Folding arm of a small drone, with a rotor at its end and a landing leg. Datum: centre of the hub's underside; x out along the arm, z up the fold axis, mm.

- Post: 7.0 across at z 0, narrowing 7° a side; seat ring of radius 5 to 6.
- Two stop keys on the post, fore and aft: radius 5, 2 high, 33° wide. Open, the arm points 19° ahead of abeam; it folds 104° aft.
- Rubber ring, 5.5 x 1, pressed by ribs at z 6.8.
- Detent nose from ahead, radius 1.5, 2.8 high, centred at z 1.9, 13 N.
- Shell slot: 10.7 wide, z −0.3 to 6.9, out to x 9.
- Motor at x 78.5: base 16 across, underside z −3.3, three M1.6 screws on an 11 circle; 19 mm bell turns above z 0. Three 0.8 leads go to the hub and leave inboard.
- Cover: 1.1 thick, cemented between the arm's walls and flush with its underside, from x 7.7 to the end of the cup.
- Ground: z −40.2. Folded, the arm crosses the body's shoulder; nothing over it below z −14. Nearer the hub, out to about x 39, it lies over the rear rotor's stowed blade, which reaches up to about z −9.1.
- Landing: 10 N up at the motor.
- 60,000 a year.

The neck is the weak place, because the slot, with 0.3 mm clear above and below, allows only 6.6 mm of height. 10 N over 69.5 mm makes 0.70 N m there. Two cheeks, each 3.3 mm wide, keep the bending stress near 15 MPa, and fillets of 2 mm blend them into the hub. I mould the arm in PC-ABS, which yields at about 55 MPa and stands the motor's heat better than ABS.

Beyond the neck the arm is a channel with 1.2 mm walls, open below for the leads. In the hub they run round the post in a groove. Two arcs underneath take the stop keys, and two notches 0.55 mm deep take the detent, one for each end of the swing.

The motor sits in a cup whose floor has three windows for cooling air; the leads use the one toward the hub. The leg stands 47° ahead of the arm's line, so that when folded it hangs outboard of the shoulder. A slide cores it from its inner face, leaving two ribs.

The part in FreeCAD (millimetres):

```python
"""Front right arm."""

import math
import FreeCAD as App
import Part
from FreeCAD import Vector

WALL, RIB, DRAFT = 1.2, 1.0, 1.0
HUB_R, HUB_H, HUB_PLAY, END_PLAY = 7, 6.6, 0.1, 0.2
HUB_RING, HUB_SQUEEZE = (5.5, 1), 0.25  # a rubber ring keeps the hub down on its seat
POST_R, POST_CONE = 3.5, 7  # a cone, because the post leans 6° in the shell's mould
KEY_R, KEY_H, KEY_ANGLE, KEY_HEADING = 5, 2, 33, 90  # two end stops
GROOVE, GROOVE_Z, WIRE_EXIT = (4.1, 5.2), 3.9, 160  # way of the motor leads
NOSE_D = 3
NOSE_H = 2.8
NOSE_Z = 1.9
NOTCH_DEPTH = 0.55
ARM_HALF, CUP_R, CUP_DEPTH, CUP_FLOOR, COVER_T = 4.6, 10.1, 3, 1.4, 1.1
NECK_BORE, NECK_FILLET = 1.1, 2  # half the hollow of a neck, whose walls are thicker; its blend into the hub
MARK_D, MARK_BACK, MARK_DEPTH = 3, 16, 0.2  # round field for the rotor's hand
FRONT = dict(heading=-19, swing=104, pawl=-90, length=78.5, rim=-0.3, neck=9, ledges=(20, 40, 60),
             rows=[(3, 0, HUB_H, 0.5), (9, 0, HUB_H, 0.5), (13, -5.7, HUB_H, 0.5), (15, -8.6, HUB_H, 1.7), (71, -8.6, 5.2, 1.7)])
LEG_HEADING = -47
LEG = [(-0.7, 8.6, 10.3, -4, 4.2), (-5.4, 8.2, 14.4, -5.3, 5.3), (-9.2, 8.9, 14.3, -5.25, 4.9), (-40.2, 9.9, 13.8, -4.9, -0.2)]
LEG_POCKETS = [(-8.8, -17.8), (-19, -28.2), (-29.4, -38.6)]  # cored from the inner face, with two ribs
MOTOR_PCD = 11
ORIGIN = Vector(0, 0, 0)
UP = Vector(0, 0, 1)


def tan(angle):
    return math.tan(math.radians(angle))


def polar(radius, angle, z=0):
    return Vector(radius * math.cos(math.radians(angle)), radius * math.sin(math.radians(angle)), z)


def level(z):
    return App.Placement(Vector(0, 0, z), App.Rotation())


def across(y):
    """A plane with x and z as its axes; it faces -y."""
    return App.Placement(Vector(0, y, 0), App.Rotation(Vector(1, 0, 0), 90))


def along(x):
    """A plane with y and z as its axes; it faces +x."""
    return App.Placement(Vector(x, 0, 0), App.Rotation(Vector(1, 1, 1), 120))


def corners(u0, u1, v0, v1):
    return [(u0, v0), (u1, v0), (u1, v1), (u0, v1)]


def whole(half):
    """A symmetric outline from one half."""
    return [*half, *[(-u, v) for u, v in reversed(half)]]


def mirrored(shape):
    return shape.mirror(ORIGIN, Vector(0, 1, 0))


def inset(points, by):
    """An anticlockwise outline, moved inward."""
    moved = []
    for k, point in enumerate(points):
        here = Vector(*point)
        a = (here - Vector(*points[k - 1])).normalize()
        b = (Vector(*points[(k + 1) % len(points)]) - here).normalize()
        there = here + Vector(-a.y - b.y, a.x + b.x, 0) * (by / (1 + a.dot(b)))
        moved.append((there.x, there.y))
    return moved


def profile(plane, points, radius=0):
    """A closed wire on a plane, with its corners rounded if it has a radius."""
    points = [plane.multVec(Vector(*point)) for point in points]
    if not radius:
        return Part.makePolygon([*points, points[0]])
    arcs = []
    for k, here in enumerate(points):
        a = (points[k - 1] - here).normalize()
        b = (points[(k + 1) % len(points)] - here).normalize()
        half = a.getAngle(b) / 2
        middle = (a + b).normalize()
        reach = radius / math.tan(half)
        arcs.append((here + a * reach, here + middle * (radius / math.sin(half) - radius), here + b * reach))
    edges = []
    for k, arc in enumerate(arcs):
        edges.append(Part.Arc(*arc).toShape())
        edges.append(Part.LineSegment(arc[2], arcs[(k + 1) % len(arcs)][0]).toShape())
    return Part.Wire(edges)


def loft(wires):
    """A ruled solid through the wires."""
    return Part.makeLoft(wires, True, True)


def prism(plane, points, height, draft=0, radius=0):
    """An extrusion that narrows by its draft as it leaves the plane."""
    if draft:
        shrink = abs(height) * tan(draft)
        end = profile(plane * level(height), inset(points, shrink), radius and max(radius - shrink, 0.2))
        return loft([profile(plane, points, radius), end])
    return Part.Face(profile(plane, points, radius)).extrude(plane.Rotation.multVec(UP * height))


def peg(at, diameter, length, draft=DRAFT):
    """A round boss or core pin that narrows by its draft."""
    if not draft:
        return Part.makeCylinder(diameter / 2, length, at, UP)
    return Part.makeCone(diameter / 2, diameter / 2 - length * tan(draft), length, at, UP)


def turned(points, start=0, angle=360):
    """A (radius, height) outline, revolved about the z axis."""
    return Part.Face(profile(across(0), points)).revolve(ORIGIN, UP, angle).rotated(ORIGIN, UP, start)


def spun(shape, count):
    return [shape.rotated(ORIGIN, UP, 360 * k / count) for k in range(count)]


def ring_seat():
    return HUB_H + END_PLAY - HUB_RING[1] + HUB_SQUEEZE


def arm_half(arm, z):
    return ARM_HALF - (z - arm["rows"][-1][1]) * tan(DRAFT)


def arm_channel(arm, wall=WALL):
    """The hollow of an arm, open below."""
    length, rim, bottom = arm["length"], arm["rim"], arm["rows"][-1][1]
    (x0, _, z0, _), (x1, _, z1, _) = arm["rows"][-2:]
    end = length - 15.5
    roof = [(HUB_R + 0.2, HUB_H - wall), *inset([(x, top) for x, _, top, _ in arm["rows"]], -wall)[1:-1]]
    roof += [(end, z0 + (z1 - z0) * (end - x0) / (x1 - x0) - wall), (length - 11.6, rim - 1.4), (length - 10.4, rim - CUP_DEPTH - CUP_FLOOR),
             (length - 7, rim - CUP_DEPTH - CUP_FLOOR)]
    top = max(z for _, z in roof)
    channel = prism(across(5), [(roof[0][0] - 0.2, bottom - 1), (roof[-1][0], bottom - 1), *reversed(roof)], 10)
    eave = top - 2.4
    half = [(arm_half(arm, bottom - 1) - wall, bottom - 1), (arm_half(arm, eave) - wall, eave), (arm_half(arm, eave) - wall - (top - eave) * 0.55, top + 0.1)]
    return channel.common(prism(along(0), whole(half), length)).removeSplitter()


def neck_cheeks(arm):
    """The walls of a neck; they run out into those of the arm."""
    thin = arm["rows"][-2][0]
    plan = [(5, NECK_BORE), (arm["neck"], NECK_BORE), (thin + 3, ARM_HALF - WALL), (thin + 3, ARM_HALF - 0.4), (5, ARM_HALF - 0.4)]
    cheek = prism(level(-10), plan, 20, -0.5)
    return [cheek, mirrored(cheek)]


def lead_window():
    """Where the leads pass from the hub's groove into the neck."""
    return prism(level(GROOVE_Z), corners(4.6, HUB_R + 0.4, 0.1 - NECK_BORE, NECK_BORE - 0.1), HUB_H, -DRAFT)


def hub_blends(arm):
    """They fill the corners between hub and neck."""
    side = arm_half(arm, HUB_H / 2) - 0.1 + NECK_FILLET
    centre = Vector(math.sqrt((HUB_R - 0.1 + NECK_FILLET) ** 2 - side ** 2), side, 0)
    blend = prism(level(0), [(4.4, 3.6), (centre.x, 3.6), (centre.x, centre.y), (centre.x * 0.7, centre.y * 0.7)], HUB_H)
    blend = blend.cut(peg(centre, 2 * NECK_FILLET, HUB_H, draft=-0.6))
    return [blend, mirrored(blend)]


def leg_place():
    return App.Placement(Vector(FRONT["length"], 0, 0), App.Rotation(UP, LEG_HEADING))


def leg_pockets():
    """Each is lofted from its mouth to its floor."""
    (z0, _, r0, *top), (z1, _, r1, *tip) = LEG[-2:]
    between = lambda z, a, b: a + (b - a) * min(max((z0 - z) / (z0 - z1), 0), 1)
    pockets, mouth, wall = [], LEG[1][1], WALL + 0.1
    for high, low in LEG_POCKETS:
        rings = []
        for r, draft in ((mouth, 0), (between(low, r0, r1) - wall, 0.15)):
            right, left = [[(between(z, a, b) + way * (wall + draft), z - end * draft) for z, end in ((low, -1), (high, 1))] for a, b, way in zip(top[::-1], tip[::-1], (-1, 1))]
            rings.append(profile(along(r), [*right, *reversed(left)], 0.4))
        pockets.append(loft(rings).transformed(leg_place().toMatrix()))
    return pockets


def motor_windows(z, height, outer):
    """Three ways for the cooling air between a motor's screws; the leads take the one toward the arm."""
    return spun(prism(level(z), corners(-outer, -5.4, -1.9, 1.9), height, 0, 0.6), 3)


def make_arm(arm):
    """A left arm about its hub, pointing along x."""
    length, rim, bottom = arm["length"], arm["rim"], arm["rows"][-1][1]
    seat, turn = rim - CUP_DEPTH, math.copysign(1, arm["swing"])
    cup = Vector(length, 0, 0)
    bore = lambda z: POST_R + HUB_PLAY - z * tan(POST_CONE)
    (x0, _, z0, _), (x1, _, z1, _) = arm["rows"][-2:]
    top = lambda x: z0 + (z1 - z0) * (x - x0) / (x1 - x0)

    part = loft([profile(along(x), whole([(arm_half(arm, low), low), (arm_half(arm, high - edge), high - edge), (arm_half(arm, high - edge) - edge, high)]))
                 for x, low, high, edge in arm["rows"]])
    part = part.fuse([peg(ORIGIN, 2 * HUB_R, HUB_H, draft=0.6), *hub_blends(arm),
                      peg(Vector(length, 0, bottom), 2 * CUP_R + 0.2, rim - bottom)]).removeSplitter()
    part = part.cut(turned([(0, rim), (CUP_R + 0.1, rim), (CUP_R + 3.4, rim + 7), (0, rim + 7)]).translated(cup))
    part = part.cut(peg(Vector(length - MARK_BACK, 0, top(length - MARK_BACK) - MARK_DEPTH), MARK_D, 1, draft=-10))

    sections = [profile(level(z), [(r0, y0), (r1 - 0.7, y0), (r1, y0 + 0.7), (r1, y1 - 0.7), (r1 - 0.7, y1), (r0, y1)]) for z, r0, r1, y0, y1 in LEG]
    part = part.fuse(loft(sections).transformed(leg_place().toMatrix())).removeSplitter()
    part = part.cut(leg_pockets())

    part = part.cut([peg(Vector(length, 0, seat), 2 * (CUP_R - WALL - 0.1), CUP_DEPTH + 1, draft=-DRAFT),
                     peg(Vector(length, 0, bottom - 0.01), 2 * (CUP_R - WALL), seat - CUP_FLOOR - bottom + 0.01),
                     arm_channel(arm).cut(neck_cheeks(arm))])
    # The motor's screws, clip, leads and cooling air pass through the floor of the cup
    part = part.cut([peg(Vector(length, 0, seat - 2) + polar(MOTOR_PCD / 2, angle), 1.9, 3, draft=0) for angle in (0, 120, 240)])
    part = part.cut([peg(Vector(length, 0, seat - 2), 4.6, 3, draft=0), *[window.translated(cup) for window in motor_windows(seat - 2, 3, 8.4)]])

    ribs = []
    for x in arm["ledges"]:  # ribs that the cover seats on
        rib = prism(level(bottom + COVER_T), corners(x - RIB / 2, x + RIB / 2, ARM_HALF - WALL - 0.9, ARM_HALF - WALL), top(x) - WALL + 0.05 - bottom - COVER_T, -0.5)
        ribs += [rib, mirrored(rib)]
    part = part.fuse(ribs).removeSplitter()

    # Bore, seat of the rubber ring, stop arcs, detent notches and the groove for the leads
    part = part.cut(turned([(0, -1), (bore(0) + 0.3, -1), (bore(0) + 0.3, 0), (bore(0.3), 0.3), (bore(HUB_H + 1), HUB_H + 1), (0, HUB_H + 1)]))
    part = part.cut(peg(Vector(0, 0, ring_seat()), 2 * GROOVE[0] + 0.3, 2, draft=0))
    start = KEY_HEADING - arm["heading"] - KEY_ANGLE / 2 - max(arm["swing"], 0) - 0.3
    arc = [(2, -1), (KEY_R + 0.27, -1), (KEY_R - 0.13, KEY_H + 0.2), (2, KEY_H + 0.2)]
    part = part.cut(spun(turned(arc, start=start, angle=abs(arm["swing"]) + KEY_ANGLE + 0.6), 2))
    part = part.cut([peg(polar(HUB_R - NOTCH_DEPTH + NOSE_D / 2, arm["pawl"] - arm["heading"] - angle, -0.1), NOSE_D + 0.04, NOSE_Z + NOSE_H / 2 + 0.4, draft=0)
                     for angle in (0, arm["swing"])])
    groove = [(GROOVE[0], GROOVE_Z), (GROOVE[1], GROOVE_Z), (GROOVE[1] + 0.06, HUB_H + 1), (GROOVE[0] - 0.06, HUB_H + 1)]
    part = part.cut(turned(groove, start=min(turn * (WIRE_EXIT + 10), 0) - 8, angle=WIRE_EXIT + 26))
    part = part.cut([lead_window(), prism(level(GROOVE_Z), corners(4.6, HUB_R + 1, -1.6, 1.6), HUB_H, -DRAFT).rotated(ORIGIN, UP, turn * WIRE_EXIT)])
    return part.removeSplitter()


result = mirrored(make_arm(FRONT))
Part.show(result)
```
